The lid of a countertop dispenser is stopped by a slotted stay at each side, which slides on a shoulder screw. This part carries that screw on the side wall. The datum is the screw's axis where its shoulder seats.

- The wall's inner face is 25.5 mm outboard of the seat.
- The wall ends 6 mm below the axis, and its top edge turns inward by 8.8 mm from the inner face.
- The screw is M4, put in from inboard; nobody can reach behind to hold a nut.
- Someone leaning on the open lid pulls one stay with 180 N rearward and 60 N upward.
- The closed lid's underside is 22.8 mm above the axis.
- A deck is lowered past the part through a notch 66 mm long.
- Steam and salt; 400 a year, two a machine.

The screw sits higher than the wall's top, and the turned edge is in the way, so the part has to start below that edge, pass under it and rise again inboard. That makes a Z of 1.5 mm stainless 304, laser cut and bent twice.

The foot, 15 mm high, is spot welded to the wall from 15 to 30 mm below the axis. A level leg carries the ear inboard, and the ear ends 9 mm above the axis, well under the lid.

The part is 60 mm long, which the deck's notch still passes. The rearward pull then acts along the sheet, where it is stiff, but 15.75 mm above the middle of the level leg, which it twists: 3 x 180 x 15.75 / (60 x 1.5²) = 63 MPa of shear. The upward 60 N bends the level leg: 60 x 24 / (60 x 1.5² / 6) = 64 MPa. Together they make √(64² + 3 x 63²) = 126 MPa, and 304 yields at 205 MPa, so the leg is safe.

A 5.4 mm hole in the ear takes an M4 clinch nut, so the screw needs no second hand.

The part in CadQuery (millimetres):

```python
"""Stay bracket. Own origin: on the wall's inner face, level with the screw's axis; x points outboard."""

import cadquery as cq

WIDTH = 510
WALL = 1.5
SKIN = 1.2
OUTER = WIDTH / 2
INNER = OUTER - SKIN
STAY_X = 227
STAY_FOOT = 60
SHOULDER_L = 2.6
CLINCH_HOLE = {3: 4.2, 4: 5.4, 5: 6.4}

ear = STAY_X + SHOULDER_L / 2 - INNER
bend = 2 * WALL  # outer radius of the bends; the inner one is WALL

bracket = (
    cq.Workplane("XZ")
    .moveTo(0, -30)
    .lineTo(0, -15 - bend)
    .tangentArcPoint((-bend, bend))
    .lineTo(ear + bend, -15)
    .tangentArcPoint((-WALL, WALL))
    .lineTo(ear + WALL, 9)
    .lineTo(ear, 9)
    .lineTo(ear, -15 + WALL)
    .tangentArcPoint((bend, -bend))
    .lineTo(-bend, -15 - WALL)
    .tangentArcPoint((WALL, -WALL))
    .lineTo(-WALL, -30)
    .close()
    .extrude(STAY_FOOT / 2, both=True)
)
punch = cq.Workplane("YZ", origin=(ear, 0, 0)).circle(CLINCH_HOLE[4] / 2).extrude(4, both=True)

result = bracket.cut(punch)
```
